We need the bracket that hangs under the chassis plate of a floor robot and carries the rear end of a sprung drive wheel's linkage. There is one on each side, 600 a year.

Measure from the floor under the drive axle. The chassis plate is 8 mm steel with its underside at 250 mm. A shaft end turns 180 mm behind the axle and 118 mm up, on a 16 mm shoulder pin in a flanged plain bush 16 × 18 × 12. A link is held by a shoulder screw with 8 mm of M8 thread, 175 mm behind and 223 mm up. It bears on the bracket's outer face, 298 mm from the robot's centreline.

Peak loads are 1.4 kN forward at the shaft, 1.0 kN rearward at the link, and 900 N along the shaft. Both pivots must line up across the robot. Expect splashed detergent.

The sideways load governs, because it bends the bracket across its thickness. 900 N at 132 mm below the plate is 119 N m. On a root 86 mm wide and 12 mm thick that gives 58 MPa. The two pulls add about 11 MPa, and mild steel S235 bears the sum easily.

The 12 mm also matches the bush, whose pressure is 1,400 / (16 × 12) = 7.3 MPa, and holds the full 8 mm of M8 thread.

The outline is laser-cut. It starts as a 22 mm radius round the shaft, leaving 13 mm of steel beside the 18 mm hole, and widens toward the chassis as the bending moment grows. Two tabs, 26 mm long and 6 mm high, stand in slots of the chassis plate and place the lug for welding without a fixture for each piece.

Welding pulls the plates, so the bush hole is reamed in line with its partner afterwards. The M8 hole is tapped then too, and the lug is powder coated with the chassis.

The part in FreeCAD (millimetres):

```python
"""Pivot lug. Carries one end of the cross shaft, and the rear pin of a torque link.
y counts rearward from the drive axle and z up from the floor; x counts from the lug's inner face, 286 mm from the robot's centreline."""

import math
import FreeCAD as App
import Part
from FreeCAD import Vector

PLATE_Z = 250
TAB = 26
TAB_HIGH = 6
WHEEL_PIVOT = (180, 118)
TORQUE_PINS = ((85, 200), (175, 223))
ARM_PLATE = 12
PIVOT_LUG_TOP = (122, 208)


def belt(corners):
    """The face inside a belt laid anticlockwise round corners (y, z, radius); a negative radius is a hollow, none a sharp corner."""
    rounds = [(Vector(0, c[0], c[1]), c[2] if len(c) > 2 else 0) for c in corners]
    runs = []
    for (a, ra), (b, rb) in zip(rounds, rounds[1:] + rounds[:1]):
        turn = App.Rotation(Vector(1, 0, 0), -math.degrees(math.acos((ra - rb) / (b - a).Length)))
        out = turn.multVec((b - a).normalize())
        runs.append((a + out * ra, b + out * rb, out))
    edges = []
    for i, (start, end, out) in enumerate(runs):
        edges.append(Part.LineSegment(start, end).toShape())
        following, _, next_out = runs[(i + 1) % len(runs)]
        if (following - end).Length > 1e-6:
            centre, r = rounds[(i + 1) % len(rounds)]
            middle = centre + (out + next_out).normalize() * r
            edges.append(Part.Arc(end, middle, following).toShape())
    return Part.Face(Part.Wire(edges))


def hole(d, y, z):
    """A cutter for a level hole through the plate."""
    return Part.makeCylinder(d / 2, ARM_PLATE + 2, Vector(-1, y, z), Vector(1, 0, 0))


def tabs(ys, z=PLATE_Z, high=TAB_HIGH, wide=ARM_PLATE):
    """Tabs on the edge of a plate that stands along the robot."""
    return [Part.makeBox(wide, TAB, high, Vector(0, y - TAB / 2, z)) for y in ys]


PIVOT_TABS = (142, 188)
SWING_BUSH_D = 18

profile = belt([(*WHEEL_PIVOT, 22), (PIVOT_LUG_TOP[1], PLATE_Z), (PIVOT_LUG_TOP[0], PLATE_Z)])
lug = profile.extrude(Vector(ARM_PLATE, 0, 0))
lug = lug.multiFuse(tabs(PIVOT_TABS)).removeSplitter()
lug = lug.cut(hole(SWING_BUSH_D, *WHEEL_PIVOT))
lug = lug.cut(hole(8, *TORQUE_PINS[1]))

result = lug
Part.show(result)
```
